- Head of a pallet stopper: carries a tipping lever and its latch. Datum: rod shoulder and axis; pallets move toward +x.
- Rod: M28 x 1 nose, 12 high.
- Lever: 19.9 wide, on a 10 mm pin at x = -21, z = 25. It pushes the pin with 1,000 N along +x and 1,870 N up. Tipped flat, it rests at z = 12.
- Lever spring: 1.2 mm wire, hooked at x = -30.5.
- Absorber dial: 25 mm, z = 12.5 to 19, locked by an M4 screw from -y.
- Guide rod: 8 mm, x = 28.5.
- Latch, on the -y side: spacer with 6 mm pilot and M4 screw at x = 18.5, z = 5.8, seat at y = -11. Its finger stops at x = 7, z = 17. Spring leg 0.8 mm at x = 27, z = 4.5.
- Optional M8 x 1 sensor 16.5 above the pin.
- Stay below z = 52, where the pallets' undersides run.
- Oil mist; 3,000 a year.

The lever pulls up and forward at once, on a shape with two cheeks, a sensor lug and a tail. Ductile iron gives the strength, and sand casting gives that shape at 3,000 a year. Working faces are milled and the casting is zinc plated.

The cheeks stand 20.2 mm apart, which leaves the lever 0.15 mm on each side. Each is about 8 mm thick at the pin and sees 1,060 N / (8.1 × 9.95) = 13 MPa, so the pin runs in reamed iron.

The floor is 12 mm thick round the rod and takes its full thread. It is also the rest for the tipped lever; there the pocket milled from below leaves 5 mm. A 28.5 mm round recess clears the dial.

The tail ends in a slot 8.1 mm wide that runs past the guide rod, so the rod sets direction only. On the latch side the wall is milled off at x = 7 to make the finger's stop. A 3.2 mm slit takes the lever spring's hook.

CAD program (FreeCAD, mm):

```python
"""Lever holder."""

import FreeCAD as App
import Part
from FreeCAD import Vector
from math import asin, atan2, cos, degrees, hypot, radians, sin, tan

EASE = 0.3
DRAFT = 1.2  # degrees, on castings and mouldings
NOSE_M = 28
PIVOT_X, PIVOT_H, PIVOT_D = -21, 25, 10
HOLDER_FRONT, HOLDER_HALF, TAIL_END, TAIL_HALF, PARTING = -32.5, 18.6, 30.5, 11.6, 5
CHEEK_HALF = HOLDER_HALF - (PIVOT_H - PARTING) * tan(radians(DRAFT))
FLOOR_H, GAP_HALF, DIAL_ROOM_D = 12, 10.1, 28.5
IRON_STOCK, CAST_EDGE, CAST_BORE_D = 1.6, 1, 23
EAR_RISE, EAR_R, EAR_Y = 16.5, 5.7, -17.2
SENSOR_M = 8
PAD_X, PAD_Y, PAD_H = (-17.5, 3.5), -19.3, 11.8
NOTCH_X, NOTCH_W = -30.5, 3.2  # slit for the lever spring's hook
CHIN_STEPS, CHIN_R = [(-19.5, 3), (-22.5, 7)], 3.5  # x, z: stepped pocket under the floor, between the cheeks
FORK_W, FORK_X = 8.1, 27.5
SET_SCREW_H = 15.5
EAR_CHEEK = [(-34, 22, 0), (-30.5, 33.5, 5), (-12.8, 33.5, 4), (-10, 23.3, 5), (-4.5, 19.5, 4)]
PLAIN_CHEEK = [(-34, 21, 0), (-29.3, 36.5, 10), (-11.8, 36.5, 10), (-9.5, 24, 4), (-4.5, 19.5, 4)]
HOLDER_BACK = [(7, 19.5, 3), (10, 11.8, 2), (18, 11.8, 2), (21, 9, 2), (34, 9, 0)]
HOLDER_CHIN = [(-15.5, -IRON_STOCK, 3), (-34, 5, 0)]
LATCHED = 3
SLOT_CUTTER = 80
SLOT_CENTRE = (-28, -9)
LOCK_X, LOCK_H = 18.5, 5.8
LOCK_M, LOCK_DRILL, LOCK_THREAD, LOCK_DEPTH = 4, 3.3, 9, 11.5
SEAT_Y = -11
SEAT_D = 9.525
SPACER_L = 9.5
PILOT_D = 6
PILOT_DEEP = 2
SHEET, BEND_R = 1.9, 3  # the latch's sheet and the inside radius of its finger's bend
FINGER_X = -6.6
STOP_X = LOCK_X + FINGER_X - BEND_R - SHEET  # milled end of the holder's wall, on which the finger lies
LEVER_SPRING = (1.2, 6.6, 1.3, 4, 20)
ANCHOR_X, ANCHOR_H, ANCHOR_D, ANCHOR_DEEP = 27, 4.5, 1.2, 6.2  # hole for the lock spring's leg
XY = App.Placement()
XZ = App.Placement(Vector(0, 0, 0), App.Rotation(Vector(1, 0, 0), 90))
YZ = App.Placement(Vector(0, 0, 0), App.Rotation(Vector(1, 1, 1), 120))


def turned(point, angle):
    """A point of a side view, turned anticlockwise about the origin."""
    c, s = cos(radians(angle)), sin(radians(angle))
    return point[0] * c - point[1] * s, point[0] * s + point[1] * c


def outline(points, plane=XY):
    """A closed face through corners (x, y) or (x, y, radius)."""
    corners = []
    for i, point in enumerate(points):
        corner = Vector(point[0], point[1], 0)
        radius = point[2] if len(point) > 2 else 0
        back = (Vector(*points[i - 1][:2]) - corner).normalize()
        ahead = (Vector(*points[(i + 1) % len(points)][:2]) - corner).normalize()
        half = back.getAngle(ahead) / 2
        start = corner + back * (radius / tan(half))
        middle = corner + (back + ahead).normalize() * (radius / sin(half) - radius)
        end = corner + ahead * (radius / tan(half))
        corners.append((radius, plane.multVec(start), plane.multVec(middle), plane.multVec(end)))
    edges = []
    for i, (radius, start, middle, end) in enumerate(corners):
        edges.append(Part.LineSegment(corners[i - 1][3], start).toShape())
        if radius:
            edges.append(Part.Arc(start, middle, end).toShape())
    return Part.Face(Part.Wire(edges))


def inset(points, amount):
    """The corners (x, y, radius) of an anticlockwise outline, moved inwards."""
    moved = []
    for i, (x, y, radius) in enumerate(points):
        last, following = points[i - 1], points[(i + 1) % len(points)]
        n = Vector(last[1] - y, x - last[0], 0).normalize()
        m = Vector(y - following[1], following[0] - x, 0).normalize()
        shift = (n + m) * (amount / (1 + n.dot(m)))
        if radius:
            radius += -amount if n.cross(m).z > 0 else amount
        moved.append((x + shift.x, y + shift.y, radius))
    return moved


def round_piece(points):
    """A round piece about the z axis, from its (r, z) outline."""
    return outline(points, XZ).revolve(Vector(0, 0, 0), Vector(0, 0, 1), 360)


def lead_in(d):
    """The countersink at the mouth of a hole that goes down from z = 0."""
    return Part.makeCone(0, d / 2 + 2 * EASE, d / 2 + 2 * EASE, Vector(0, 0, -EASE - d / 2))


def drilled(d, depth, thread_d=0, thread_l=0, point=140):
    """A blind hole down from z = 0, with its drill point and its thread."""
    mouth = [(thread_d / 2, 0), (thread_d / 2, -thread_l), (d / 2, -thread_l)] if thread_d else [(d / 2, 0)]
    hole = round_piece([(0, 0), *mouth, (d / 2, -depth), (0, -depth - d / 2 / tan(radians(point / 2)))])
    if thread_d:
        hole = hole.fuse(lead_in(thread_d))
    return hole


def facing(tool, origin, normal):
    """A tool moved to an origin, with its z axis along a normal."""
    place = App.Placement(Vector(*origin), App.Rotation(Vector(0, 0, 1), Vector(*normal)))
    return tool.transformed(place.toMatrix())


def creases(part, least=12):
    """The edges of a solid at which its faces meet at an angle."""
    faces = [(face, face.Edges) for face in part.Faces]
    found = []
    for edge in part.Edges:
        pair = [face for face, edges in faces if any(edge.isSame(e) for e in edges)]
        if len(pair) != 2:
            continue
        middle = edge.valueAt((edge.FirstParameter + edge.LastParameter) / 2)
        a, b = [face.normalAt(*face.Surface.parameter(middle)) for face in pair]
        if degrees(a.getAngle(b)) > least:
            found.append(edge)
    return found


def drafted(points, up, down):
    """An outline that lies on the parting plane, drawn out to both sides with draft."""
    def section(rise):
        level = App.Placement(Vector(0, 0, PARTING + rise), App.Rotation())
        return outline(inset(points, abs(rise) * tan(radians(DRAFT))), level).OuterWire

    upper = Part.makeLoft([section(0), section(up)], True, True)
    lower = Part.makeLoft([section(0), section(-down)], True, True)
    return upper.fuse(lower).removeSplitter()


def holder_half(cheek, side_y):
    """One side of the holder's body: its plan, cut to its side outline, with rounded edges."""
    flank = 50  # degrees through which the side follows the rod's boss before the tail starts
    shoulder = HOLDER_HALF * tan(radians(flank / 2))
    waist = shoulder + (HOLDER_HALF - TAIL_HALF) / tan(radians(flank))
    half = [(TAIL_END, TAIL_HALF, 2), (waist, TAIL_HALF, 1), (shoulder, HOLDER_HALF, HOLDER_HALF - 1), (HOLDER_FRONT, HOLDER_HALF, 2)]
    side = [*cheek, *HOLDER_BACK, (HOLDER_BACK[-1][0], -IRON_STOCK, 0), *HOLDER_CHIN]
    body = drafted(half + [(x, -y, r) for x, y, r in reversed(half)], 35, 8)
    prism = outline(side, XZ).extrude(Vector(0, -4 * HOLDER_HALF, 0)).translated(Vector(0, 2 * HOLDER_HALF, 0))
    body = body.common(prism).removeSplitter()
    body = body.makeFillet(CAST_EDGE, [edge for edge in creases(body) if edge.CenterOfMass.z > PARTING])
    return body.common(Part.makeBox(80, 40, 80, Vector(-40, min(0, 40 * side_y), -20)))


def holder_ear():
    """The lug for a lever sensor, on top of the cheek."""
    top, foot, lean = PIVOT_H + EAR_RISE + EAR_R, PIVOT_H + 6, 0.4
    face = App.Placement(Vector(0, EAR_Y, foot), App.Rotation(Vector(1, 0, 0), 90 - DRAFT))
    half = [(EAR_R + 3.2, 0, 0), (EAR_R + lean, 3.6, 3), (EAR_R, top - foot, EAR_R - 0.1)]
    profile = outline([(PIVOT_X + x, z, r) for x, z, r in half] + [(PIVOT_X - x, z, r) for x, z, r in reversed(half)], face)
    ear = profile.extrude(face.Rotation.multVec(Vector(0, 0, -GAP_HALF - 1)))
    front = min(ear.Faces, key=lambda f: f.CenterOfMass.y)
    return ear.makeFillet(CAST_EDGE, [e for e in front.Edges if e.CenterOfMass.z > foot + 1])


def holder_pad():
    """The raised pad behind the lock bracket's leg."""
    inner = 2 - HOLDER_HALF
    pad = drafted([(PAD_X[0] - 2, inner, 0), (PAD_X[0] + 1, PAD_Y, 1), (PAD_X[1] - 0.5, PAD_Y, 1), (PAD_X[1] + 1, inner, 0)],
                  PAD_H, PARTING + IRON_STOCK)
    slope = outline([(-HOLDER_HALF - 20, PAD_H - 20), (-HOLDER_HALF + 20, PAD_H + 20), (-HOLDER_HALF - 20, PAD_H + 20)], YZ)
    return pad.cut(slope.extrude(Vector(80, 0, 0)).translated(Vector(-40, 0, 0)))


def holder_casting():
    """The holder as it leaves the sand."""
    gap, floor, lean = GAP_HALF - IRON_STOCK, FLOOR_H + IRON_STOCK, 1
    casting = holder_half(EAR_CHEEK, -1).fuse(holder_half(PLAIN_CHEEK, 1)).removeSplitter()
    casting = casting.fuse(holder_ear()).removeSplitter()
    casting = casting.fuse(holder_pad()).removeSplitter()
    channel = outline([(lean - gap, floor, 3), (gap - lean, floor, 3), (gap, 50), (-gap, 50)], YZ)
    casting = casting.cut(channel.extrude(Vector(80, 0, 0)).translated(Vector(-40, 0, 0)))
    r = CAST_BORE_D / 2
    return casting.cut(round_piece([(0, -2), (r + 0.3, -2), (r, PARTING), (r + 1, 30), (0, 30)]))


def heading(point, offset):
    """Direction of a spring's leg from its coil to a point, if the leg passes the coil's axis at offset to its right."""
    return degrees(atan2(point[1], point[0]) + asin(offset / hypot(*point)))


def hook_y():
    """Where the hook of the lever spring lies, with its coil midway between the webs."""
    wire, radius, pitch, turns, _ = LEVER_SPRING
    bend = 2 * wire
    dx, dz = turned((bend - wire / 2, 0), 135)
    centre = (NOTCH_X - PIVOT_X - dx, FLOOR_H - PIVOT_H - dz)
    dx, dz = turned((SLOT_CUTTER / 2 - 0.45 * wire, 0), 49)
    tip = turned((SLOT_CENTRE[0] + dx, SLOT_CENTRE[1] + dz), LATCHED)
    enter, leave = (heading(centre, -radius - bend) + 180) % 360, heading(tip, radius)
    rise = pitch * (turns + (leave - enter) / 360)
    return rise / 2


def open_slot(outside, x, y, width):
    """A slot through the floor, from outside the holder to its round end about (x, y)."""
    r = width / 2
    a, b = Vector(x, y - r, 0), Vector(x, y + r, 0)
    c, d = Vector(outside, y + r, 0), Vector(outside, y - r, 0)
    tip = Vector(x + (r if x > outside else -r), y, 0)
    edges = [Part.Arc(a, tip, b), Part.LineSegment(b, c), Part.LineSegment(c, d), Part.LineSegment(d, a)]
    return Part.Face(Part.Wire([e.toShape() for e in edges])).extrude(Vector(0, 0, FLOOR_H))


holder = holder_casting().common(Part.makeBox(100, 100, 100, Vector(-50, -50, 0)))

cutters = [
    Part.makeBox(80, 2 * GAP_HALF, 40, Vector(-40, -GAP_HALF, FLOOR_H)),
    Part.makeCylinder(DIAL_ROOM_D / 2, 40, Vector(0, 0, FLOOR_H)),
    # the lock's closing stop
    Part.makeBox(TAIL_END, 2 * HOLDER_HALF, 40, Vector(STOP_X, -2 * HOLDER_HALF, FLOOR_H)),
]
for x, z in CHIN_STEPS:
    back = x - 2 * GAP_HALF
    pocket = outline([(back, -GAP_HALF, CHIN_R), (x, -GAP_HALF, CHIN_R), (x, GAP_HALF, CHIN_R), (back, GAP_HALF, CHIN_R)])
    cutters.append(pocket.extrude(Vector(0, 0, z)))
cutters += [
    Part.makeCylinder(NOSE_M / 2, FLOOR_H),
    open_slot(TAIL_END + 2, FORK_X, 0, FORK_W),
    open_slot(HOLDER_FRONT - 2, NOTCH_X - NOTCH_W / 2, hook_y(), NOTCH_W),
    Part.makeCylinder(PIVOT_D / 2, -2 * PAD_Y, Vector(PIVOT_X, PAD_Y, PIVOT_H), Vector(0, 1, 0)),
    Part.makeCylinder(SENSOR_M / 2, -2 * PAD_Y, Vector(PIVOT_X, PAD_Y, PIVOT_H + EAR_RISE), Vector(0, 1, 0)),
    facing(lead_in(PIVOT_D), (PIVOT_X, -CHEEK_HALF, PIVOT_H), (0, -1, 0)),
    facing(lead_in(NOSE_M), (0, 0, 0), (0, 0, -1)),
    Part.makeCylinder(LOCK_M / 2, -PAD_Y, Vector(0, 0, SET_SCREW_H), Vector(0, -1, 0)),
]
seat = (LOCK_X, SEAT_Y, LOCK_H)
cutters += [
    Part.makeCylinder(SEAT_D / 2, SPACER_L, Vector(*seat), Vector(0, -1, 0)),
    Part.makeCylinder(PILOT_D / 2, PILOT_DEEP, Vector(*seat), Vector(0, 1, 0)),
    facing(lead_in(PILOT_D), seat, (0, -1, 0)),
    facing(drilled(LOCK_DRILL, LOCK_DEPTH, LOCK_M, LOCK_THREAD), seat, (0, -1, 0)),
]
anchor = (ANCHOR_X, -TAIL_HALF, ANCHOR_H)
cutters += [
    facing(drilled(ANCHOR_D, ANCHOR_DEEP), anchor, (0, -1, 0)),
    facing(lead_in(ANCHOR_D), anchor, (0, -1, 0)),
]
for cutter in cutters:
    holder = holder.cut(cutter)

result = holder.removeSplitter()
Part.show(result)
```
